This part closes the left side of a toy tank's track gearbox. Positions are (ahead, above) of the output shaft; depths count from the frame's edge, where the part sits.

- Output shaft: 1.5 thick, passes out through the part, 310 rpm, 7 N sideways at stall. Its 2.3 collar ends 0.15 inside.
- Gear pins: 1.0 thick, at 6, 12 and 18 ahead, ending 0.4 outside the edge. Their wheels, 9.4 across, have outer faces 3.8, 2.2 and 0.6 inside.
- Motors: 7 across, at (24, 0) and (18.5, 6.0), ending 2.3 inside. The first carries a pinion 3.75 across.
- Frame's rim: radius 5.74 round the gear line, 4.47 round each motor.
- Holes for 1.7 screws: (24.7, 6.3) and (3.0, 7.0).
- Hull pads begin 1.5 outside the edge; the hull's floor lies 5.9 below the shaft.

Keep hair out, and gears and motors in their planes. 100,000 a year.

Besides closing the box, the cover is a bearing and six axial stops, so I mould it in PA6, which runs on steel without a bush. The shaft's hole is 1.6 across; 7 N on 1.5 x 1.2 mm is about 4 MPa.

The plate is 1.2 thick, which leaves 0.3 to the hull's pads, and follows the frame's rim, 0.14 outside it, with lugs at both screws. The shaft's collar runs against its inner face and can't pull out. Only the plate's foot leaves the rim's round: it is cut flat at 5.7 below the shaft, for 0.2 of room to the hull's floor. The full round would reach 5.88 and leave only 0.02, less than moulded parts hold. The frame's rim passes the flat by 0.04, and the plate still covers the rest of the rim's 0.7 wall. The frame itself swells to 5.88 at its middle, so I ask its designer for the same flat at 5.7.

Bosses 3.65, 2.05 and 0.45 high stand over the gear pins and end 0.15 short of the wheels. They are 2.0 across: with pins 6 apart, the next wheel's tips pass at 6 - 4.7 - 1 = 0.3. The pins' holes are blind, 0.5 into the plate, so 0.7 of wall shuts the pins in.

Two more bosses, 2.25 high, stop the motors with 0.05 to spare. They stand 2.7 off the motors' axes, clear of the pinion.

All bosses point inward from a flat face, so the mould opens straight.

The model, in build123d:

```python
"""Left gearbox cover. The output shaft's axis is at x = 99.7, z = 11.3; ahead is -x, above is +z and outward is -y.

CLUSTER_Y, FRAME_HALF and PIN_END count outward from the frame's middle.
"""

from functools import cache
from math import cos, radians, sin, tan
from build123d import *

LEFT, RIGHT = -1, 1
SIDES = (LEFT, RIGHT)
CUT = Mode.SUBTRACT
SCREW_CLEAR = 1.9
SCREW_BOSS = 3.6
AXLE = 1.5
PIN_SEAT = 1.02
PIN_BOSS = 2.0
END_PLAY = 0.15
SPROCKET = (99.7, 11.3)
MODULE = 0.3
PINION = 10
WHEEL = 30
WHEEL_FACE = 1.2
STAGE_STEP = 1.6
CENTRES = MODULE * (PINION + WHEEL) / 2


def polar(centre, radius, angle):
    return centre[0] + radius * cos(radians(angle)), centre[1] + radius * sin(radians(angle))


GEAR_PINS = [(SPROCKET[0] - k * CENTRES, SPROCKET[1]) for k in (3, 2, 1)]
MOTOR_ANGLE = {LEFT: 180, RIGHT: 95}
MOTOR_AT = {s: polar(GEAR_PINS[0], CENTRES, MOTOR_ANGLE[s]) for s in SIDES}
MOTOR_D = 7
MOTOR_LENGTH = 16
CLUSTER_Y = [8.5 - k * STAGE_STEP for k in range(3)]  # inner face of each cluster's wheel
FRAME_HALF, FRAME_R, FRAME_WALL, COVER = 10.3, 5.88, 1.0, 1.2
PIN_END = FRAME_HALF + 0.4  # in blind holes of the covers
COVER_FOOT = 5.7  # the flat's depth below the output shaft, 0.2 clear of the hull's floor
COVER_SCREWS = [(75, 17.6), (96.7, 18.3)]


def at_y(y):
    return Plane.XZ.offset(-y)


def slope(angle):
    return tan(radians(angle))


def draw_out(plane, sketch, depth, draft=0, mode=Mode.ADD):
    """Extrudes a sketch from a plane, to either side, narrowing by the draft."""
    solids = extrude(sketch, abs(depth), dir=(0, 0, 1), mode=Mode.PRIVATE).solids()
    if draft:
        solids = [solid.draft(solid.faces().sort_by(Axis.Z)[1:-1], Plane.XY, draft) for solid in solids]
    add([plane * (solid if depth > 0 else solid.mirror(Plane.XY)) for solid in solids], mode=mode)


def outline(points, r=0):
    with BuildSketch() as sketch:
        Polygon(*points, align=None)
        if r:
            fillet(sketch.vertices(), r)
    return sketch.sketch


def prism(plane, points, depth, draft=0, r=0, mode=Mode.ADD):
    draw_out(plane, outline(points, r), depth, draft, mode)


def bosses(plane, spots, d, depth, draft=0, mode=Mode.ADD):
    """Round bosses or holes, d across on the plane."""
    tip = d / 2 - abs(depth) * slope(draft)
    shapes = [Solid.make_cone(d / 2, tip, abs(depth)) if draft else Solid.make_cylinder(d / 2, abs(depth))]
    add([plane * Pos(*spot) * Rot(0 if depth > 0 else 180, 0, 0) * shape for spot in spots for shape in shapes], mode=mode)


def holes(plane, spots, d, depth, draft=0, lead=0.15):
    """Holes with a lead-in at their mouth."""
    bosses(plane, spots, d, depth, draft, CUT)
    bosses(plane, spots, d + 2 * lead, (lead + 0.05) * (1 if depth > 0 else -1), 45, CUT)


def gear_room(plane, r, motor_r, depth, draft, mode=Mode.ADD):
    """A slot round the gear train and a round for each motor."""
    with BuildSketch() as train:
        SlotCenterPoint(((GEAR_PINS[0][0] + SPROCKET[0]) / 2, SPROCKET[1]), SPROCKET, 2 * r)
    draw_out(plane, train.sketch, depth, draft, mode)
    for at in MOTOR_AT.values():
        bosses(plane, [at], 2 * motor_r, depth, draft, mode)


def gearbox_block(depth, draft=0):
    """The outside of frame and covers, with a lug for each screw."""
    (x, z), r = COVER_SCREWS[1], SCREW_BOSS / 2
    with BuildPart() as block:
        gear_room(at_y(0), FRAME_R, MOTOR_D / 2 + FRAME_WALL + 0.11, depth, draft)
        bosses(at_y(0), COVER_SCREWS[:1], SCREW_BOSS + 0.2, depth, draft)
        prism(at_y(0), [MOTOR_AT[LEFT], MOTOR_AT[RIGHT], COVER_SCREWS[0]], depth, draft)
        prism(at_y(0), [(x - r - 4, z - 4), (x + r + 4, z - 4), (x + r - 0.3, z + r), (x - r + 0.3, z + r)], depth, draft, r=1.2)
    return block.part


def gearbox_cover(side):
    """Its inner face lies on y = 0; bosses keep gears and motors in their planes."""
    inner = at_y(0)
    with BuildPart() as cover:
        add(gearbox_block(-side * COVER))
        split(bisect_by=Plane.XY.offset(SPROCKET[1] - COVER_FOOT), keep=Keep.TOP)
        for pin, y in zip(GEAR_PINS, CLUSTER_Y):
            height = FRAME_HALF - y - WHEEL_FACE - END_PLAY
            bosses(inner, [pin], PIN_BOSS, side * height, 0.2)
            holes(at_y(-side * height), [pin], PIN_SEAT, -side * (height + PIN_END - FRAME_HALF + 0.1), lead=0.1)
        bosses(inner, [polar(MOTOR_AT[s], 2.7, MOTOR_ANGLE[s] + 55) for s in SIDES], 1.3, side * (FRAME_HALF - MOTOR_LENGTH / 2 - 0.05), 2)
        holes(inner, [SPROCKET], AXLE + 0.1, -side * COVER, lead=0.1)
        bosses(inner, COVER_SCREWS, SCREW_CLEAR, -side * COVER, mode=CUT)
    return cover.part


@cache
def make_left_gearbox_cover():
    return gearbox_cover(LEFT)


result = make_left_gearbox_cover()
```
